- Closes the outside of a small car's wheel and seats the screw that holds the wheel on. It is also the part that buyers see. Datum: wheel's middle, z outward.
- Recess in the hub: 28.4 mm across at z = 3.6, widening to 28.8 at z = 13.8. Five screw bosses at radius 14 rise to z = 5.7.
- Centre of the hub: a cup, 7.2 mm across at its bottom, z = 4.4, with a 3.3 mm hole.
- Screw: 2.2 × 25 tapping, head 4.2 mm. The shaft that it bites into starts at z = −11.9; the screw must enter it by at least 6 mm.
- The cap must hold by itself until the screw is in.
- Nothing may stand out past the hub's rim, z = 15.3.
- Indoor use; 80,000 a year.

The screw's force has to pass straight through to the hub, while the rest is a cover. One ABS moulding does both.

A centre tube, 6.9 mm across at its foot, stands in the hub's cup. The screw head seats at z = 6.6, on 2.2 mm of plastic directly above that foot, so the thin cover isn't bent. The screw then enters the shaft by 25 − 6.6 − 11.9 = 6.5 mm. The well above the head is at least 4.8 mm across, for the head and a driver.

The rim is 28.4 mm across and sits near the recess's mouth, where there is play. Five small ribs bridge it and stand 0.15 mm into the hub's wall. Each diameter may come out 0.1 mm off, usual for such mouldings, and together that takes up to 0.1 mm from the fit at each rib, or adds as much. A crush of 0.045 mm could be lost altogether; 0.15 mm leaves at least 0.04 mm, so every cap stays in by itself.

The ribs are only 1 mm long, so the cap still goes on by hand pressure. At the tightest, 0.25 mm, each presses on about 0.7 mm² at the yield stress of ABS, some 45 MPa, which makes 31 N. With a friction of 0.35 the five ask 5 × 31 × 0.35 = 54 N, and flattening them takes 38 N more: about 90 N, a push with the heel of the hand. Ribs 2 mm long would ask about 170 N.

Five framed, petal-shaped windows and five blind pockets between them give the look of spokes and thin most of the section. The frames end at z = 14.5, 0.8 mm below the hub's rim.

Left solid, the root of each spoke, between the well and the blind pocket, would be about 4 mm thick and would sink on the face that buyers see. A 2 mm hole in the back of each, at radius 5.5 and from z = 7 to z = 10, brings that down to about 2.6 mm. The five studs round the tube stand at radius 3.8, which keeps them 0.09 mm clear of the windows' edges. At radius 4.1 they would hang 0.18 mm over the windows and catch in a plain two-part mould.

The model, in CadQuery:

```python
"""Cap. Five framed petals, each with a window at its bottom, five blind pockets between them, and a well for the centre screw."""

import math
import cadquery as cq

DRAFT = 1
LEAD_IN = 0.3
RIB_R, CRUSH = 0.6, 0.15  # crush ribs of the pushed-on fits: radius, and how far each stands into its mate
CAP_RIB_L = 1  # short enough to push on by hand
CAP_D, DISH_Z, OUTER_FLOOR = 28.4, 13.8, 3.6
CAP_SEAT = (CAP_D / 2, CAP_D / 2 + 0.2)  # radius of the cap's recess at its floor and at its mouth
CAP_BACK, CAP_RIM, CAP_FACE, CAP_FRAME, CAP_FOOT, CAP_WELL = 7, 11.6, 13.9, 0.6, 4.4, 6.6
PETALS = 5


def turned(points):
    """Revolves a section of (radius, z) about the z axis."""
    return cq.Workplane("XZ").polyline(points).close().revolve(360, (0, 0, 0), (0, 1, 0))


def around(shape, r=0, start=0):
    """One copy of the shape per petal, r out from the z axis, the first at start degrees."""
    return cq.Workplane("XY").polarArray(r, start, 360, PETALS).eachpoint(lambda loc: shape.moved(loc))


def post(r, angle, d, start, end):
    """Round bosses or cored holes along z, d across at start and narrowing toward end."""
    return (
        cq.Workplane("XY", origin=(0, 0, start))
        .polarArray(r, angle, 360, PETALS)
        .circle(d / 2)
        .extrude(end - start, taper=DRAFT)
    )


def crush_rib(start, end):
    """Round rib along z, ramped at end, where its mate comes from."""
    ramp = math.copysign(2 * LEAD_IN, end - start)
    return turned([(0, start), (RIB_R, start), (RIB_R, end - ramp), (RIB_R - LEAD_IN, end), (0, end)]).val()


def wedge(z, inner, outer, corner):
    """Outline at z of a pocket of the cap along +x, between two (radius, half width), with an arched outer end."""
    x = math.sqrt(outer[0] ** 2 - outer[1] ** 2)
    outline = (
        cq.Workplane("XY", origin=(0, 0, z))
        .moveTo(x, outer[1])
        .lineTo(*inner)
        .lineTo(inner[0], -inner[1])
        .lineTo(x, -outer[1])
        .threePointArc((outer[0], 0), (x, outer[1]))
        .close()
        .val()
    )
    return outline.fillet2D(corner, outline.Vertices())


top, r, step = CAP_FACE + CAP_FRAME, CAP_D / 2, 360 / PETALS
frame = cq.Solid.extrudeLinear(wedge(CAP_FACE, (5, 2.4), (13.5, 4.8), 1.4), [], cq.Vector(0, 0, CAP_FRAME))
petal = cq.Solid.makeLoft([wedge(CAP_BACK, (5, 1.3), (9.8, 2.6), 0.5), wedge(top, (4.2, 1.2), (12.4, 3.5), 0.7)], True)
pocket = cq.Solid.makeLoft([wedge(8.6, (7.8, 0.7), (10.2, 1.7), 0.3), wedge(top, (7.4, 0.8), (11.5, 2.7), 0.4)], True)
spoke_rib = (
    cq.Workplane("XZ")
    .polyline([(4.2, 11), (6.3, 11), (6.3, CAP_FACE), (5.8, CAP_FACE)])
    .close()
    .extrude(0.4, both=True)
)

cap = turned([(0, CAP_BACK), (10.9, CAP_BACK), (12.7, CAP_RIM), (r - 0.05, CAP_RIM), (r, CAP_FACE - 0.3), (r - 0.3, CAP_FACE), (0, CAP_FACE)])
rib_end = CAP_FACE - 0.3 - CAP_RIB_L
recess = CAP_SEAT[0] + (CAP_SEAT[1] - CAP_SEAT[0]) * (rib_end + 2 * LEAD_IN - OUTER_FLOOR) / (DISH_Z - OUTER_FLOOR)
cap = cap.union(around(crush_rib(CAP_FACE - 0.3, rib_end), recess + CRUSH - RIB_R, step / 2))
cap = cap.union(cq.Workplane("XY", origin=(0, 0, CAP_FACE)).circle(7.6).extrude(CAP_FRAME)).union(around(frame))
cap = cap.cut(around(petal)).cut(around(pocket, start=step / 2))
# a hole from the back cores each spoke's root, against sink marks
cap = cap.cut(post(5.5, step / 2, 2, CAP_BACK, 10))
# the spokes dip toward the centre tube, which has five studs round it, clear of the windows
cap = cap.cut(turned([(0, 11.4), (4.9, 11.4), (6.4, top), (0, top)]))
cap = cap.union(turned([(0, CAP_FOOT), (3.45, CAP_FOOT), (3.55, CAP_BACK), (3.65, CAP_BACK), (3.65, 11.4), (3.6, 13.2), (0, 13.2)]))
cap = cap.union(post(3.8, 0, 1.3, 11, 12.3))
# a fine rib runs down each spoke, and the well steps out to a thin lip
cap = cap.union(around(spoke_rib.val(), start=step / 2))
cap = cap.cut(turned([(0, CAP_FOOT), (1.25, CAP_FOOT), (1.25, CAP_WELL), (2.4, CAP_WELL), (2.45, 9.4), (2.65, 9.4), (2.7, 12.2), (3.05, 13.2), (0, 13.2)]))

result = cap
```
